- Clamps the outer rings of a ball screw's bearing pair in their block, and carries the rubber stop that the carriage hits in an overrun.
- Datums: the screw's axis and the block's face.
- Outer ring: 26 across, standing 2 mm out of the block. The inner ring, 15 across, turns.
- Block: M3 threads at 10.5 to each side and 12.5 above and below the axis.
- Stop: 34 across, seated 9 mm from the block's face. Its spigot has a neck 19.9 across and 1.5 long, then a barb 20.7 across, ending 2.8 deep.
- The 15 mm screw runs through the middle.
- Overrun: 4 kN toward the block.
- Room: a channel 50 mm wide, under a cover strip 18 mm above the axis.
- 300 a year.

Clamping force must reach the rings, not the block. The plate therefore stands 0.5 mm off the block when its 1.5 mm deep recess meets the outer ring. With the stop's seat 9 mm out, that makes it 8.5 mm thick. If it touched the block first, the bearings would stay loose.

I mill it from 6061-T6 flat bar, 42 x 34 mm with the corners cut off.

- **Recess, 26.1 mm.** It centres the plate on the ring.
- **Bore, 21 mm.** It clears the turning inner ring and gives the stop's barb room.
- **Lip, 19.5 mm bore and 1.3 mm thick.** The barb snaps behind it and the 19.9 mm neck sits tight in it.
- **Screw heads sunk 3.5 mm.** The stop covers part of them, so they must lie below its seat.

An overrun passes straight through to the outer ring: 4,000 N on the 185 mm² between 21 and 26 mm is 22 MPa, which aluminium bears easily.

The model, in FreeCAD:

```python
"""Retainer. Pilots on the outer ring that stands out of the drive block, and clamps the pair.

The origin lies on the screw's axis, on the plate's back, 0.5 mm off the block's face; x points away from the block, z up.
"""

import FreeCAD as App
import Part
from FreeCAD import Vector

CLEAR = {3: 3.4, 4: 4.5}
COUNTERBORE = {3: 6, 4: 7.5}
LEAD_IN = 0.5  # chamfer at the mouth of a bored seat
SHOULDER_X = 28
FIXED_OD = 26
BLOCK_W = 42
DRIVE_BLOCK_X, DRIVE_BLOCK_L = 3, 23
ABUTMENT_D = 21  # leaves the inner rings free
RETAINER_GAP = 0.5  # it stands off the block, so that its screws clamp the outer rings
RETAINER_X = DRIVE_BLOCK_X + DRIVE_BLOCK_L + RETAINER_GAP
RETAINER_T, RETAINER_H, RETAINER_CORNER = 8.5, 34, 5.5
RETAINER_SCREWS = [(i * 10.5, j * 12.5) for i in (-1, 1) for j in (-1, 1)]
M3_SINK = 3.5
BUMPER_LIP_D, BUMPER_LIP_L = 19.5, 1.3  # the stop's barb snaps behind this lip
TO_PX = Vector(1, 0, 0)
TO_NX = Vector(-1, 0, 0)


def drilled(shape, d, depth, spot, way=TO_PX):
    """A hole down from a spot on the face that looks along way."""
    return shape.cut(Part.makeCylinder(d / 2, depth, spot, -way))


def bored(shape, d, depth, spot, way=TO_PX):
    """A seat with a lead-in at its mouth."""
    shape = drilled(shape, d, depth, spot, way)
    return shape.cut(Part.makeCone(d / 2 + LEAD_IN, d / 2 - LEAD_IN, 2 * LEAD_IN, spot, -way))


def across(x, spots):
    """Places on a face square to x, from (y, z)."""
    return [Vector(x, y, z) for y, z in spots]


w, h, c = BLOCK_W / 2, RETAINER_H / 2, RETAINER_CORNER
corners = [
    (w, h - c), (w - c, h), (c - w, h), (-w, h - c),
    (-w, c - h), (c - w, -h), (w - c, -h), (w, c - h),
]
outline = across(0, corners + corners[:1])
retainer = Part.Face(Part.makePolygon(outline)).extrude(Vector(RETAINER_T, 0, 0))

retainer = bored(retainer, BUMPER_LIP_D, RETAINER_T, Vector(RETAINER_T, 0, 0))
retainer = drilled(retainer, ABUTMENT_D, RETAINER_T - BUMPER_LIP_L, Vector(0, 0, 0), TO_NX)
retainer = bored(retainer, FIXED_OD + 0.1, SHOULDER_X - RETAINER_X, Vector(0, 0, 0), TO_NX)
for spot in across(RETAINER_T, RETAINER_SCREWS):
    retainer = drilled(retainer, CLEAR[3], RETAINER_T, spot)
    retainer = drilled(retainer, COUNTERBORE[3], M3_SINK, spot)

result = retainer.removeSplitter()
Part.show(result)
```
